Three jaws slide radially in an air gripper: 9,000 a year. Datum: the slot floor, 7.5 mm from the gripper's axis when shut; x outward, z toward the finger.

- Body slot: 14 mm wide to z 6, then 8.06 mm to z 10.5, with 0.3 mm chamfers under the lips. It ends at x −6.3 with 6 mm corner radii.
- Cover: above z 9, its notch starts at x −0.4.
- Finger: seat at z 13.5, 8 h9 wide; M4 screws at x 4.5 and 15.5; 2 H9 key midway, 2 mm deep.
- Cam: a 7.6 × 1.7 mm rib on a 3.4 mm web. It slopes outward and down, 40° from the axis. Its underside lies 2.2 mm outside the parallel line through the datum. It enters from the front. The web is 2.1 mm high and stands on an arm 7.6 mm wide.

Axially, the cam pushes 161 N and pulls 145 N. The finger takes 98 N radially at z 43.5. Travel 4.23 mm, greased. Stay inside x 23.

To slide under a tipping load, the jaw is milled from C45, hardened, ground on its guides and plated.

The neck is 7.97 mm wide, which guides it in the slot and suits the finger's 8 h9 once plated. The flange is 5.91 mm high for the 6 mm slot, but only 13.8 mm wide, so the neck alone guides sideways.

A slanted T-slot in the inner lower corner leaves two hooks, 1.8 mm thick, under the cam's rib. The pull is 145 / sin 40° = 226 N square to the slope. On 3 mm of engaged length each hook bends at about 77 MPa.

The flange runs 2.5 mm further in than the neck. On this toe the hooks lie open to the front, where the rib lands on them. The toe tapers by 0.8 mm a side; square corners would foul the slot's 6 mm radii. Four shallow pockets hold grease.

The model, in build123d:

```python
"""Jaw. Origin: on the slot's floor, under the middle of the neck's inner end; x points outward."""

import math
from build123d import *

WEDGE_ANGLE = 40  # between the ribs and the axis
EDGE = 0.3  # lead-in chamfers and broken edges
JAW_L, JAW_H = 20, 13.5
NECK_W = 7.97  # ground to +-0.005; plated, it lies within the finger's 8 h9
FLANGE_W, FLANGE_H = 14, 6  # of the slot
GUIDE_PLAY, FLANGE_SIDE_PLAY = 0.09, 0.2  # slots milled to +-0.02 leave 0.03 to 0.09 once anodised and plated
SHOULDER_H = FLANGE_H - GUIDE_PLAY / 2
TOE_L, TOE_TAPER = 2.5, 0.8  # the flange runs on under the cover, where its hooks lie open to the front
GREASE_AT, GREASE_W, GREASE_DEPTH, GREASE_INSET = (3.5, 11.5), 2, 0.3, 2  # pockets that carry grease under the slot's lips
JAW_CORNER, JAW_EDGE, JAW_ROOT = 0.4, 0.2, 0.2  # chamfer of the outer end, of the long edges; radius under the neck
KEY_W, KEY_DEPTH = 2.02, 2  # cross slot that locates the finger, 2 H9 once plated
FINGER_THREAD, FINGER_PITCH = 4, 11
FINGER_DEPTH, FINGER_DRILLED = 8, 9.2
HOOK_FROM, HOOK_TO, HOOK_FLOOR = 0.4, 2.2, 4  # square to the slope, from the jaw's origin
HOOK_MOUTH, HOOK_W = 4, 8
PITCH = {2: 0.4, 4: 0.7, 5: 0.8}  # ISO metric coarse
THREAD_CHAMFER = 0.2
DRILL_POINT = 140


def slope_plane(x, z):
    """The wedge's slope through a point: x down and outward along it, z toward the jaw."""
    sin, cos = math.sin(math.radians(WEDGE_ANGLE)), math.cos(math.radians(WEDGE_ANGLE))
    return Plane(origin=(x, 0, z), x_dir=(sin, 0, -cos), z_dir=(cos, 0, sin))


def blind_hole(d, depth, drill, drilled, point=DRILL_POINT, lead=THREAD_CHAMFER):
    """The room of a tapped or reamed hole below z = 0: chamfer, full size, drilled run-out and point."""
    tip = drilled + drill / 2 / math.tan(math.radians(point / 2))
    with BuildPart() as hole:
        with BuildSketch(Plane.XZ):
            Polygon((0, 0), (0, -tip), (drill / 2, -drilled), (drill / 2, -depth), (d / 2, -depth), (d / 2, -lead), (d / 2 + lead, 0), align=None)
        revolve(axis=Axis.Z)
    return hole.part


def tapped_hole(d, depth, drilled, **form):
    return blind_hole(d, depth, d - PITCH[d], drilled, **form)


def jaw_outline(width, start=0, lead=EDGE, taper=EDGE):
    """Corners of the neck or the flange from above, anticlockwise; the inner end's chamfers lead it into its slot."""
    half = width / 2
    side = [(start, taper - half), (start + lead, -half), (JAW_L - JAW_CORNER, -half), (JAW_L, JAW_CORNER - half)]
    return side + [(x, -y) for x, y in reversed(side)]


def flange_outline():
    return jaw_outline(FLANGE_W - FLANGE_SIDE_PLAY, -TOE_L, TOE_L, TOE_TAPER)


finger_hole = tapped_hole(FINGER_THREAD, FINGER_DEPTH, FINGER_DRILLED)
slope = slope_plane(0, 0)
with BuildPart() as jaw:
    # Flange
    with BuildSketch(Plane.XY.offset(GUIDE_PLAY / 2)):
        Polygon(*flange_outline(), align=None)
    extrude(amount=FLANGE_H - GUIDE_PLAY)
    levels = jaw.edges().group_by(Axis.Z)
    chamfer(levels[0] + levels[-1].filter_by(lambda edge: edge.center().X < JAW_L / 2), JAW_EDGE)
    with BuildSketch(Plane.XZ):
        with Locations((JAW_L, SHOULDER_H)):
            RegularPolygon(JAW_CORNER, 4)
    extrude(amount=FLANGE_W, both=True, mode=Mode.SUBTRACT)

    # Grease pockets
    with BuildSketch(Plane.XY.offset(SHOULDER_H)):
        with Locations([(x, side * FLANGE_W / 2) for x in GREASE_AT for side in (-1, 1)]):
            SlotOverall(2 * GREASE_INSET, GREASE_W, rotation=90)
    extrude(amount=-GREASE_DEPTH, mode=Mode.SUBTRACT)

    # Neck, with the finger's key slot
    with BuildSketch(Plane.XY.offset(JAW_H)):
        Polygon(*jaw_outline(NECK_W), align=None)
    extrude(amount=FLANGE_H / 2 - JAW_H)
    with Locations((JAW_L / 2, 0, JAW_H)):
        Box(KEY_W, FLANGE_W, 2 * KEY_DEPTH, mode=Mode.SUBTRACT)
    chamfer(jaw.edges().group_by(Axis.Z)[-1], JAW_EDGE)
    with BuildSketch(Plane.YZ.offset(EDGE)):
        with Locations((0, SHOULDER_H)):
            Rectangle(NECK_W + 2 * JAW_ROOT, JAW_ROOT, align=(Align.CENTER, Align.MIN))
        with Locations([(side * (NECK_W / 2 + JAW_ROOT), SHOULDER_H + JAW_ROOT) for side in (-1, 1)]):
            Circle(JAW_ROOT, mode=Mode.SUBTRACT)
    extrude(amount=JAW_L - EDGE - JAW_CORNER)

    # The finger's screw holes
    with Locations((JAW_L / 2, 0, JAW_H)):
        with GridLocations(FINGER_PITCH, 0, 2, 1):
            add(finger_hole, mode=Mode.SUBTRACT)

    # Slanted T-slot, whose two hooks reach under the cam's rib
    for width, start, end in ((HOOK_W, -TOE_L, HOOK_FROM), (HOOK_MOUTH, HOOK_FROM, HOOK_TO), (HOOK_W, HOOK_TO, HOOK_FLOOR)):
        with BuildSketch(slope.offset(start)):
            Rectangle(JAW_L, width)
        extrude(amount=end - start, mode=Mode.SUBTRACT)

result = jaw.part
```
